Five nozzles with 7 kV needles in an ionizing bar get clean air or nitrogen at up to 0.5 MPa from this part, whose back is closed by a lid 12 mm behind the emitter face. From the bar's middle the nozzles stand at −139, −79, −19, 41 and 101 mm; each has a 1.5 mm O-ring on an 8.6 mm root, a 7.35 mm stem, two lugs 3.2 mm wide that reach 5.3 mm radius and bear 6.3 mm back, a 60° locking turn against 26 N of air, and a soft 2 mm ring to be squeezed 0.25 mm behind a head 2.2 mm ahead of the face. A 7.85 mm spigot with a 0.95 mm² metering hole enters at 164 mm, 8.2 mm back; a steel electrode, 22 mm wide inside, has 14.8 mm nozzle holes and a 4.5 mm post hole at 136.5 mm, and hangs by side windows at ±31.75 and ±95.25 mm; plastic must be V-0, and 10,000 are needed yearly.

An open trough suits this job: one core forms the 295 mm passage and lifts straight out of the back. It is injection moulded in PC-ABS V0, which insulates the needles from the electrode.

- **Seal bores:** 11.05 mm leaves 1.225 mm for the 1.5 mm cord, an 18% squeeze.
- **Bayonet:** the floor has an 8.5 mm hole with two 3.9 mm slots. Past them each lug crosses a 0.15 mm ridge and meets a stop.
- **Socket mouths:** they stand 0.45 mm proud of the face. That leaves the soft ring 1.75 mm, and it presses on plastic instead of thin steel.
- **Lid groove:** 2.7 mm deep. Pressure on the 7.6 mm half width pulls 3.8 N on each millimetre of seam; over two glued faces 2.55 mm deep, that is 0.75 MPa.
- **Inlet:** a 4.5 x 1.7 mm slot passes 1.1 mm beneath the groove. At its narrow end it still has six times the metering hole's area.
- **Side lugs:** sloped in front, so the electrode snaps on.

The model, in build123d:

```python
"""Manifold. The air trough with five bayonet sockets

x runs along the bar from its middle, z from the emitter face to the back. PORT_Y and INLET_SLOT_Y are measured along z.
"""

from build123d import *

DRAFT = 1
WALL = 2
PLAY = 0.1
END = 173
HALF = 11.5
PITCH = 60
FIRST_NOZZLE = -139
NOZZLES = [FIRST_NOZZLE + PITCH * i for i in range(5)]
COVER_T = 0.5
LUG_PITCH = 63.5
LUG_WINDOW = (4.5, 2.6)
LUG_H = 1.8
LUGS = [LUG_PITCH * (i - 1.5) for i in range(4)]
POST_X = 136.5
POST_HOLE = 4.5
RIM, SKIRT = 12, HALF - COVER_T - PLAY
ROOT_R = 0.6
MANIFOLD_END, TROUGH_HALF, PASSAGE_HALF, FLOOR, FLOOR_TOP, FLANGE_T = 152, 8.3, 6.3, 4.5, 6.3, 4.2
SOCKET_BORE, SOCKET_NECK, SOCKET_D, SOCKET_MOUTH, KEYHOLE_D = 11.05, 14, 16, -0.45, 8.5
SLEEVE_END = 10.5
AIR_SEAM = (7.6, 9)
AIR_SEAM_DEPTH = 2.7
TROUGH_RUN = MANIFOLD_END - SKIRT
INLET_SLOT, INLET_SLOT_Y = (4.5, 1.7), 7.35
BAYONET_R = 5.3
BAYONET_W = 3.2
BAYONET_H = 3
BAYONET_SLOT = BAYONET_W + 0.7
LEAD_IN = 0.7
DETENT = 0.15
UNLOCKED = 60
PORT_Y = 8.2
PORT_IN = 8.5
SPIGOT_D = 8
SPIGOT_L = 8
INLET_X = END - PORT_IN - 0.5


def mirrored(half):
    """A whole outline from its upper half."""
    return half + [(u, -v) for u, v in reversed(half) if v]


def across(x, way=1):
    """The plane across the bar at x, with y as its first axis, facing along way."""
    return Plane((x, 0, 0), x_dir=(0, 1, 0), z_dir=(way, 0, 0))


def level(z, way=1):
    """The level plane at z, facing up or down."""
    return Plane((0, 0, z), x_dir=(1, 0, 0), z_dir=(0, 0, way))


def row(places, v=0):
    return Locations(*[(u, v) for u in places])


def span(u0, u1, v0, v1, mode=Mode.ADD):
    """A rectangle between two pairs of limits."""
    with Locations(((u0 + u1) / 2, (v0 + v1) / 2)):
        Rectangle(abs(u1 - u0), abs(v1 - v0), mode=mode)


def oblong(run, half, mode=Mode.ADD):
    """One of the outlines that run round the manifold, one inside the other."""
    RectangleRounded(2 * (run + half), 2 * half, max(half - 3.5, 1), mode=mode)


def seam(run, halves, gap=0):
    """A groove round the manifold or, less the gap for glue, its tongue. The groove is wider at its ends."""
    slack = 0 if gap else PLAY
    oblong(run + slack, halves[1] - gap)
    oblong(run - slack, halves[0] + gap, Mode.SUBTRACT)


def turned(outline, mode=Mode.ADD):
    """Revolves an outline of (radius, height) about z."""
    with BuildSketch(Plane.XZ) as section:
        Polygon(*outline, align=None)
    return revolve(section.sketch, Axis.Z, mode=mode)


def keyhole():
    """The way of a nozzle's stem and lugs through the trough's floor, flared at its mouth"""
    flare = lambda half: [(half + LEAD_IN, FLOOR), (half, FLOOR + LEAD_IN), (half, SLEEVE_END)]
    with BuildPart() as hole:
        with BuildSketch(Plane.XZ):
            Polygon(*[(u, z) for z, u in mirrored([(z, u) for u, z in flare(BAYONET_SLOT / 2)])], align=None)
        extrude(amount=SOCKET_BORE, both=True)
        Cylinder(BAYONET_R + 0.15, 2 * RIM, mode=Mode.INTERSECT)
        turned([(0, FLOOR), *flare(KEYHOLE_D / 2), (0, SLEEVE_END)])
    return hole.part.rotate(Axis.Z, -UNLOCKED)


def bayonet_seat():
    """What stands on the floor for each locked lug: a stop ahead of it and a detent ridge behind it"""
    lug = BAYONET_W / 2 + 0.02
    with BuildPart() as seat:
        with BuildSketch(level(FLOOR_TOP)):
            span(-lug, -BAYONET_R - 0.7, -2.5, PASSAGE_HALF + 0.5)
            Rectangle(BAYONET_SLOT, 2 * SOCKET_D, rotation=-UNLOCKED, mode=Mode.SUBTRACT)
            Circle(KEYHOLE_D / 2 + PLAY, mode=Mode.SUBTRACT)
        extrude(amount=BAYONET_H - 0.6)
        with BuildSketch(Plane.XZ):
            with Locations((lug, FLOOR_TOP)):
                Polygon((0, 0), (1.1, 0), (0.7, DETENT), (0.4, DETENT), align=None)
        extrude(amount=-BAYONET_R)
    return seat.part


def inlet_slot():
    """The air's way from the spigot's bore into the trough"""
    with BuildPart() as slot:
        with BuildSketch(across(INLET_X - SPIGOT_L)):
            with row([0], INLET_SLOT_Y):
                SlotOverall(*INLET_SLOT)
        extrude(amount=TROUGH_RUN + PASSAGE_HALF - 1 - INLET_X + SPIGOT_L, taper=0.5)
    return slot.part


with BuildPart() as manifold:
    with BuildSketch(level(RIM, -1)):
        oblong(TROUGH_RUN, SKIRT)
    extrude(amount=FLANGE_T, taper=DRAFT)
    with BuildSketch(level(RIM - FLANGE_T, -1)):
        oblong(TROUGH_RUN, TROUGH_HALF)
    extrude(amount=RIM - FLANGE_T - FLOOR, taper=DRAFT)
    with BuildSketch(level(FLOOR, -1)):
        with row(NOZZLES):
            Circle(SOCKET_D / 2)
        with row([POST_X]):
            Circle(POST_HOLE / 2 + 1.7)
    extrude(amount=FLOOR - COVER_T, taper=DRAFT)
    with BuildSketch(level(COVER_T, -1)):
        with row(NOZZLES):
            Circle(SOCKET_NECK / 2)
    extrude(amount=COVER_T - SOCKET_MOUTH, taper=DRAFT)
    with BuildSketch(level(COVER_T)):
        with row([POST_X]):
            Circle(POST_HOLE / 2 + 0.2)
    extrude(amount=FLOOR - COVER_T, taper=DRAFT, mode=Mode.SUBTRACT)
    # Lugs for the counter electrode
    for x in LUGS:
        with BuildSketch(across(x - LUG_WINDOW[0] / 2 + 0.5)):
            Polygon(*[(y, z) for z, y in mirrored([(RIM - LUG_H, SKIRT - PLAY), (RIM - 0.4, HALF), (RIM, HALF)])], align=None)
        extrude(amount=LUG_WINDOW[0] - 1)
    # Inlet boss
    with BuildSketch(level(PORT_Y)):
        Polygon((MANIFOLD_END - 4, 0), (MANIFOLD_END - 4, 3.5), (MANIFOLD_END + 0.3, 3.6), (MANIFOLD_END + 3, SPIGOT_D / 2 + WALL),
                (INLET_X, SPIGOT_D / 2 + WALL), (INLET_X, 0), align=None)
    revolve(axis=Axis((0, 0, PORT_Y), (1, 0, 0)))
    with BuildSketch(level(RIM)):
        oblong(TROUGH_RUN, PASSAGE_HALF)
    extrude(amount=FLOOR_TOP - RIM, taper=DRAFT, mode=Mode.SUBTRACT)
    fillet(manifold.edges(Select.LAST).group_by(Axis.Z)[0], ROOT_R)
    # Groove for the lid; the air comes in beneath it
    with BuildSketch(level(RIM)):
        seam(TROUGH_RUN, AIR_SEAM)
    extrude(amount=-AIR_SEAM_DEPTH, taper=DRAFT, mode=Mode.SUBTRACT)
    with Locations(Plane((INLET_X, 0, PORT_Y), z_dir=(1, 0, 0))):
        CounterSinkHole(SPIGOT_D / 2, SPIGOT_D / 2 + 0.5, SPIGOT_L, 50)
    add(inlet_slot(), mode=Mode.SUBTRACT)
    # Sockets: seal bore, stops and detents, keyhole
    for more, depth, taper in ((0.025, FLOOR - SOCKET_MOUTH, 0.55), (0.5, 1.2, 25)):
        with BuildSketch(level(SOCKET_MOUTH)):
            with row(NOZZLES):
                Circle(SOCKET_BORE / 2 + more)
        extrude(amount=depth, taper=taper, mode=Mode.SUBTRACT)
    seat, hole = bayonet_seat(), keyhole()
    with row(NOZZLES):
        with PolarLocations(0, 2):
            add(seat)
        add(hole, mode=Mode.SUBTRACT)

result = manifold.part
```
